- Closes the upper end of a 3-litre vacuum tank built round an upright pipe.
- Datum: the pipe's axis and the upper end of the tank's shell.
- Shell: steel tube, 152.4 mm outside, 1.2 mm wall, welded airtight to this part.
- Pipe: steel, 42.4 mm outside, passing through the middle. The finished tank slides along it before being welded to it.
- Load: outside air pressing in, with up to 85 kPa of vacuum inside, many times a day.
- Free height above the shell: 10 mm.
- No openings other than the pipe's; the air connection is at the tank's other end.
- Rain and stone dust. Sixty a year.

A domed end would be stiffer, but it needs a forming tool, and the unsupported width is small. Between shell and pipe the lid spans only about 54 mm. Taken as a strip fixed at both edges, a 1.5 mm sheet sees 0.085 x 54² / 12 x 6 / 1.5² = 55 MPa, and somewhat more at the inner weld. S235 has ample reserve, so a flat ring will do.

It is laser-cut and deburred. The 152.4 mm outside matches the shell, so the weld runs round a flush edge. The 42.8 mm hole leaves 0.2 mm all round the pipe: enough to slide, and narrow enough to weld shut. At 1.5 mm the sheet is close to the shell's 1.2 mm, so both edges melt at about the same rate. The lid is powder-coated with the finished weldment.

The part in build123d (millimetres):

```python
"""Tank lid."""

from build123d import *

SOCKET_D = 42.8
TANK_D = 152.4
TANK_END_T = 1.5
TANK_PORT_R = 55
TANK_PORT_HOLE = 12
CUT = Mode.SUBTRACT


def tank_blank(port):
    with BuildSketch() as blank:
        Circle(TANK_D / 2)
        Circle(SOCKET_D / 2, mode=CUT)
        if port:
            with Locations((TANK_PORT_R, 0)):
                Circle(TANK_PORT_HOLE / 2, mode=CUT)
    return blank.sketch


with BuildPart() as lid:
    extrude(tank_blank(port=False), amount=TANK_END_T)

result = lid.part
```
